When the rotor of our unmanned helicopter stands still, its mast, head and blades want to sink through the gearbox. Please design the piece that hangs them on the upper mast bearing.

Zero is the bearing's upper face. The mast is 29.96 mm across there, plain, with no groove or hole. Only the bearing's inner ring turns with it, and that ring reaches out to 38 mm diameter; the seal and the fixed outer ring follow. A fixed plate surrounds the mast from 0 to 4 mm, with a 48 mm hole. Moving control parts leave you 50 mm of height and 80 mm of diameter.

The parts weigh about 15 kg; with a hard landing at 2.5 g, reckon with 370 N downward. The mast turns at 865 rpm. The piece goes on from the mast's free upper end. 30 a year.

A ring with a set screw is enough, because the load is only 370 N and the mast must not be weakened by a groove. I turn it from C45, since the thread has to stand a firmly tightened screw, and blacken it.

The ring has two diameters. Its foot is 37 mm across, so it rests on the inner ring and never touches the seal. The foot is 5 mm high, which lifts the wider part 1 mm clear of the fixed plate's top. Above that the ring grows to 46 mm. This gives a wall of 8 mm, the length of an M6 × 8 set screw, so the screw uses the whole wall and ends flush. Nothing sticks out at 865 rpm.

The wide part is 12 mm high, with the screw in its middle. The bore is 30 mm and slides down the mast.

CAD program (build123d, mm):

```python
"""Mast collar."""

import math
from build123d import *

MAST_D = 30
WAY = {"x": Vector(1, 0, 0), "y": Vector(0, 1, 0), "z": Vector(0, 0, 1)}
X, Y, Z = WAY.values()
CENTRE = [(0, 0)]


def point(axis, level, u, v):
    return Vector({"x": (level, u, v), "y": (u, level, v), "z": (u, v, level)}[axis])


def spin(section, axis="z", centres=CENTRE, mode=Mode.ADD):
    """Revolves a section of (radius, level) about the axis through each centre."""
    across = Y if axis == "x" else X
    tools = [Solid.revolve(Face(Wire.make_polygon([o + across * r + WAY[axis] * h for r, h in section])), 360, Axis(o, WAY[axis])) for o in (point(axis, 0, *c) for c in centres)]
    add(tools, mode=mode)


def turn(outside, inside=(), axis="z", centre=(0, 0), lead=0.5, sharp=()):
    """A turned body from steps (diameter, from, to[, diameter there]) in rising order; each outer corner gets a lead-in chamfer, but not at the levels in sharp."""
    walk = lambda steps: [p for s in steps for p in ((s[0] / 2, s[1]), (s[-1 if len(s) > 3 else 0] / 2, s[2]))]
    rim = walk(outside) + walk(inside or [(0, outside[0][1], outside[-1][2])])[::-1]
    rim = [Vector(*p) for p, q in zip(rim, rim[1:] + rim[:1]) if math.dist(p, q) > 1e-6]
    section = []
    for a, b, c in zip(rim[-1:] + rim[:-1], rim, rim[1:] + rim[:1]):
        size = min(lead, 0.3 * (a - b).length, 0.3 * (c - b).length)
        square = (b - a).normalized().cross((c - b).normalized()).Z > 0.99 and b.X > 0 and size > 0.15 and b.Y not in sharp
        section += [b + (a - b).normalized() * size, b + (c - b).normalized() * size] if square else [b]
    spin([(p.X, p.Y) for p in section], axis, [centre])


def drill(axis, centres, d, start, end, tip=False):
    """Holes from start to end; with tip they end in the drill's point."""
    spin([(0, start), (d / 2, start), (d / 2, end), (0, end + math.copysign(0.3 * d, end - start) * tip)], axis, centres, Mode.SUBTRACT)


with BuildPart() as part:
    turn([(37, 0, 5), (46, 5, 17)], [(MAST_D, 0, 17)])
    drill("x", [(0, 11)], 6, 0, 25)

result = part.part
```
